Design the body of a pneumatic gripper for 8 bar, indoors, 500 a year. Origin: base centre, z up. A 50 mm piston's seal travels from z18 to z60, below a guide that bears at z100. A 54/52 mm cap and DIN 472 ring (z3 to z5) close the base. The 14 mm rod, sealed by a 22 mm ring, lifts a steel driver, 63.92 mm along x and 36 along y (41 over its pins), from z109 to z163; it thrusts 8.6 kN along x. Jaws 24 mm thick, with 12.5 mm hub radius and heels reaching z112 inside x±43, swing outward on 10 mm pins at x±42, z136, under 11.4 kN. The cover's M6 screws sit at x±42, y±21.5, z165. Below the rear pair, M6 set screws lock the pins, each in a groove 6 mm wide. Two 4 mm dowels, at x33, y27 and x-33, y-27, locate the cover. An M4 jet throttles each air inlet. Machines need M10 threads with 15 H7 seats at x±39, y±22 below and x±39, z95 on both faces; M8 air ports below at x35, y±7; G1/8 ports; type 8 switch slots.

Cylinder, jaw fork and driver guide must line up, so I make them in one block. At 500 a year it is milled from aluminium flat bar; a casting tool wouldn't pay. The bore is honed and the body anodised.

The fork is 24.16 mm wide, which leaves 19.4 mm of wall on each side. In the front wall a pivot pin then presses with about 5,700 / (10 × 19.4) = 29 MPa. In the rear wall its locking groove leaves 13.4 mm to bear on, so there it is 5,700 / (10 × 13.4) = 43 MPa, still far below the 240 MPa at which 6061-T6 may yield. The driver slides between end walls 64 mm apart. Round bays at the pocket's corners carry the cutter radius clear, so those walls stay flat over the driver's full width.

An 8 mm wall divides cylinder from head and holds the rod seal. Below the cylinder a 52 mm bore takes the cap and the lower air inlet, and a 30° ramp leads up to 50 mm, so the piston seal crosses no hole on its way in. The body is 64 mm deep, which keeps 4.9 mm between switch slots and the 50 mm bore. The slots run out through the base, so only 3.9 mm is left at the 52 mm bore and 1.4 mm at the ring groove, which lies outside the cap's seal.

CAD program (FreeCAD, mm):

```python
"""Housing."""

import FreeCAD as App
import Part
from FreeCAD import Vector
import math

M4 = (4, 0.7, 3.3)
M5 = (5, 0.8, 4.2)
M6 = (6, 1, 5)
M8 = (8, 1.25, 6.8)
M10 = (10, 1.5, 8.5)
G18 = (9.728, 0.907, 8.8)  # G1/8, ISO 228
EDGE = 0.5  # chamfer on outside edges
BREAK = 0.3  # broken edges of the cylinder section
LEAD = 0.4  # lead-in of seats and spigots
BODY_W, BODY_D, BODY_H = 100, 64, 104.5
HEAD_W, HEAD_D, HEAD_TOP = 113, 63, 165
HEAD_END_R, HEAD_CORNER_R = 100, 1.5
PIVOT_X, PIVOT_Z, PIVOT_D = 42, 136, 10
FORK_FLOOR = 122.5
MOUNT_X, MOUNT_Z = 39, 95
SEAT_D, SEAT_DEPTH = 15, 3.1
MOUNT_THREAD, BASE_Y, BASE_THREAD, BASE_DRILL = 20, 22, 18, 22.5
SENSOR_X, SENSOR_TOP, SENSOR_MOUTH, SENSOR_DEPTH = 18, 100.5, 5.3, 6
SENSOR_W, SENSOR_LIP = 6.5, 1.5
PORT_X, OPEN_PORT_Z, CLOSE_PORT_Z, PORT_LEAD = 35, 32, 70, 0.1
PORT_THREAD, SIDE_DRILL = 9, 14  # the front ports run on to their galleries at full width
GALLERY_Y, GALLERY_D, PASSAGE_D = 7, M8[2], 5
FEED_SEAT_D, FEED_SEAT_DEPTH, FEED_THREAD = 12, 1.1, 10  # M8 behind a seat for the adapter's O-ring 9 x 1.5
INLET_START, INLET_THREAD, INLET_DRILL, OPEN_INLET_Z, CLOSE_INLET_Z = 18.5, 23.6, 28, 14.5, 75  # M4
PURGE_X, PURGE_Z = 5.5, 135  # M5 ports for sealing air and grease
PURGE_THREAD = 7
COVER_SCREW_Y = 21.5
M6_CLEAR = 6.6
DOWEL_D = 4
DOWEL_X = 33
DOWEL_Y = 27
DOWEL_IN_HEAD = 6
DOWEL_DRILL = 3.8
REAMER_ROOM = 1
JAW_W = 22
BUSH_FLANGE_T = 1
FLANK_PLAY = 0.16  # takes up the scatter of fork and flanges
FORK_W = JAW_W + 2 * BUSH_FLANGE_T + FLANK_PLAY
DRIVER_W = 36
POCKET_L, POCKET_W, POCKET_R, POCKET_FLOOR, WELL_L = 64, 46, 8.5, 108, 96
BAY_W = DRIVER_W + 1 + 2 * POCKET_R  # the end walls stay flat over the driver's width
BORE, BORE_TOP = 50, 100
CAP_SEAT_D, CAP_SEAT_TOP, CAP_BORE, CAP_BORE_TOP = 54, 7.1, 52, 16.3
SEAL_RAMP = 30  # degrees, the lead-in of both bores
CAP_LEAD, BORE_LEAD = (step / math.tan(math.radians(SEAL_RAMP)) for step in (EDGE, (CAP_BORE - BORE) / 2))
RING_D = 57
RING_Z = 3
RING_GROOVE = 2.15
ROD_PASSAGE = 14.5
ROD_SEAL_D = 22
ROD_SEAL_SEAT = 6.5
SIDES = (1, -1)
BASE_HOLES = [(sx * MOUNT_X, sy * BASE_Y) for sx, sy in ((1, 1), (-1, 1), (-1, -1), (1, -1))]
COVER_SCREWS = [(sx * PIVOT_X, sy * COVER_SCREW_Y) for sx, sy in ((1, 1), (-1, 1), (-1, -1), (1, -1))]
LOCK_HOLES, BLIND_HOLES = COVER_SCREWS[:2], COVER_SCREWS[2:]  # the rear pair runs on to the pivots
COVER_FREE, COVER_THREAD, COVER_DRILL = 5, 18, 21  # the threads start below a clear length, over which the screws stretch
DOWELS = [(s * DOWEL_X, s * DOWEL_Y) for s in SIDES]
AIRWAYS = [(-GALLERY_Y, OPEN_PORT_Z, OPEN_INLET_Z), (GALLERY_Y, CLOSE_PORT_Z, CLOSE_INLET_Z)]  # gallery y, front z, side z


def section(*points):
    """Half section of a round piece, from (diameter, z) points."""
    corners = [Vector(d / 2, 0, z) for d, z in points]
    return Part.Face(Part.makePolygon(corners + corners[:1]))


def groove(outside, sizes):
    root, start, end = sizes
    return [(outside, start), (root, start), (root, end), (outside, end)]


def stepped(*steps, lead=0):
    """The room of a hole below z = 0, from (diameter, depth) steps, with a lead-in at its mouth."""
    points = [(0, 0)]
    if lead:
        points.append((steps[0][0] + 2 * lead, 0))
    start = lead
    for d, depth in steps:
        points += [(d, -start), (d, -depth)]
        start = depth
    points.append((0, -start))
    return section(*points).revolve(Vector(0, 0, 0), Vector(0, 0, 1), 360)


def placed(shape, mouth, outward):
    """The shape with its origin at the mouth and its z axis pointing outward."""
    turn = App.Rotation(Vector(0, 0, 1), Vector(*outward))
    return shape.transformed(App.Placement(Vector(*mouth), turn).toMatrix())


def slot(length, width, z=0):
    """Outline of a slot along y, from the distance of its end centres and its width."""
    h, r = length / 2, width / 2
    return Part.Wire([
        Part.LineSegment(Vector(r, -h, z), Vector(r, h, z)).toShape(),
        Part.Arc(Vector(r, h, z), Vector(0, h + r, z), Vector(-r, h, z)).toShape(),
        Part.LineSegment(Vector(-r, h, z), Vector(-r, -h, z)).toShape(),
        Part.Arc(Vector(-r, -h, z), Vector(0, -h - r, z), Vector(r, -h, z)).toShape(),
    ])


def head_outline():
    y = HEAD_D / 2
    end = HEAD_W / 2
    x = end - HEAD_END_R + math.sqrt(HEAD_END_R**2 - y**2)
    return Part.Face(Part.Wire([
        Part.LineSegment(Vector(-x, -y, 0), Vector(x, -y, 0)).toShape(),
        Part.Arc(Vector(x, -y, 0), Vector(end, 0, 0), Vector(x, y, 0)).toShape(),
        Part.LineSegment(Vector(x, y, 0), Vector(-x, y, 0)).toShape(),
        Part.Arc(Vector(-x, y, 0), Vector(-end, 0, 0), Vector(-x, -y, 0)).toShape(),
    ]))


def upright(shape):
    """The vertical edges of a straight block."""
    return [e for e in shape.Edges if e.BoundBox.ZLength > 1]


def pocket_rooms():
    """The driver's pocket, with a bay at each end that carries the corners clear of the guide faces."""
    length, height = POCKET_L - 2 * POCKET_R, HEAD_TOP - POCKET_FLOOR
    rooms = [Part.makeBox(length, POCKET_W, height, Vector(-length / 2, -POCKET_W / 2, POCKET_FLOOR))]
    bay = Part.Face(slot(BAY_W - 2 * POCKET_R, 2 * POCKET_R)).extrude(Vector(0, 0, height))
    for side in SIDES:
        rooms.append(bay.translated(Vector(side * length / 2, 0, POCKET_FLOOR)))
    return rooms


# Cylinder section and head
housing = Part.makeBox(BODY_W, BODY_D, BODY_H, Vector(-BODY_W / 2, -BODY_D / 2, 0))
housing = housing.makeChamfer(BREAK, [
    e for e in housing.Edges
    if not (e.CenterOfMass.z > BODY_H - 0.01 and abs(e.CenterOfMass.x) > BODY_W / 2 - 0.01)
])
head = head_outline().extrude(Vector(0, 0, HEAD_TOP - BODY_H))
head = head.makeFillet(HEAD_CORNER_R, upright(head))
housing = housing.fuse(head.translated(Vector(0, 0, BODY_H))).removeSplitter()

# Fork for the jaws, well for their heels, pocket for the driver
fork = Part.makeBox(2 * HEAD_W, FORK_W, HEAD_TOP - FORK_FLOOR, Vector(-HEAD_W, -FORK_W / 2, FORK_FLOOR))
well = Part.makeBox(WELL_L, FORK_W, FORK_FLOOR - POCKET_FLOOR, Vector(-WELL_L / 2, -FORK_W / 2, POCKET_FLOOR))
well = well.makeFillet(POCKET_R, upright(well))
for room in [fork, well] + pocket_rooms():
    housing = housing.cut(room)
housing = housing.removeSplitter()
housing = housing.makeChamfer(EDGE, [e for e in housing.Edges if e.CenterOfMass.z > HEAD_TOP - 0.01])

# Cap seat with ring groove, bores of cap and piston, seat of the rod seal
bores = section(
    (0, 0), (CAP_SEAT_D + 2 * EDGE, 0), (CAP_SEAT_D, EDGE),
    *groove(CAP_SEAT_D, (RING_D, RING_Z, RING_Z + RING_GROOVE)),
    (CAP_SEAT_D, CAP_SEAT_TOP), (CAP_BORE + 2 * EDGE, CAP_SEAT_TOP), (CAP_BORE, CAP_SEAT_TOP + CAP_LEAD),
    (CAP_BORE, CAP_BORE_TOP), (BORE, CAP_BORE_TOP + BORE_LEAD), (BORE, BORE_TOP), (0, BORE_TOP),
).revolve(Vector(0, 0, 0), Vector(0, 0, 1), 360)
housing = housing.cut(bores)
hole = stepped((ROD_SEAL_D, ROD_SEAL_SEAT), (ROD_PASSAGE, POCKET_FLOOR - BORE_TOP), lead=LEAD)
housing = housing.cut(placed(hole, (0, 0, BORE_TOP), (0, 0, -1)))

# Front and back: sensor slots, mounting holes, pivot bores
slot_l = 2 * SENSOR_TOP - SENSOR_MOUTH
sensor_rooms = [
    Part.makeLoft([
        slot(slot_l, SENSOR_MOUTH + 2 * BREAK),
        slot(slot_l, SENSOR_MOUTH - 2 * BREAK, -2 * BREAK),
    ], True, True),
    Part.Face(slot(slot_l, SENSOR_MOUTH)).extrude(Vector(0, 0, -SENSOR_DEPTH)),
    Part.Face(slot(slot_l, SENSOR_W, -SENSOR_LIP)).extrude(Vector(0, 0, SENSOR_LIP - SENSOR_DEPTH)),
]
mount = stepped((SEAT_D, SEAT_DEPTH), (M10[0], MOUNT_THREAD), (M10[2], BODY_D / 2), lead=LEAD)
pivot = stepped((PIVOT_D, HEAD_D / 2), lead=LEAD)
for side in SIDES:
    outward = (0, -side, 0)
    for s in SIDES:
        for room in sensor_rooms:
            housing = housing.cut(placed(room, (s * SENSOR_X, -side * BODY_D / 2, 0), outward))
        housing = housing.cut(placed(mount, (s * MOUNT_X, -side * BODY_D / 2, MOUNT_Z), outward))
        housing = housing.cut(placed(pivot, (s * PIVOT_X, -side * HEAD_D / 2, PIVOT_Z), outward))

# Base threads
hole = stepped((SEAT_D, SEAT_DEPTH), (M10[0], BASE_THREAD), (M10[2], BASE_DRILL), lead=LEAD)
for x, y in BASE_HOLES:
    housing = housing.cut(placed(hole, (x, y, 0), (0, 0, -1)))

# Airways
port = (G18[0], PORT_THREAD)
feed = (FEED_SEAT_D, FEED_SEAT_DEPTH), (M8[0], FEED_THREAD)
inlet = (PASSAGE_D, INLET_START), (M4[0], INLET_THREAD), (M4[2], INLET_DRILL)
for y, front_z, side_z in AIRWAYS:
    for mouth, outward, hole in (
        ((PORT_X, y, 0), (0, 0, -1), stepped(*feed, (GALLERY_D, max(front_z, side_z) + PASSAGE_D))),
        ((PORT_X, -BODY_D / 2, front_z), (0, -1, 0), stepped(port, (G18[2], BODY_D / 2 + y), lead=PORT_LEAD)),
        ((BODY_W / 2, y, side_z), (1, 0, 0), stepped(port, (G18[2], SIDE_DRILL), *inlet, lead=PORT_LEAD)),
    ):
        housing = housing.cut(placed(hole, mouth, outward))
hole = stepped((M5[0], PURGE_THREAD), (M5[2], HEAD_D / 2))
for s in SIDES:
    housing = housing.cut(placed(hole, (s * PURGE_X, -HEAD_D / 2, PURGE_Z), (0, -1, 0)))

# Top: cover screws, pivot locks, dowels
for places, hole in (
    (BLIND_HOLES, stepped((M6_CLEAR, COVER_FREE), (M6[0], COVER_THREAD), (M6[2], COVER_DRILL))),
    (LOCK_HOLES, stepped((M6_CLEAR, COVER_FREE), (M6[0], HEAD_TOP - PIVOT_Z))),
    (DOWELS, stepped((DOWEL_D, DOWEL_IN_HEAD), (DOWEL_DRILL, DOWEL_IN_HEAD + REAMER_ROOM), lead=LEAD)),
):
    for x, y in places:
        housing = housing.cut(hole.translated(Vector(x, y, HEAD_TOP)))

result = housing.removeSplitter()
Part.show(result)
```
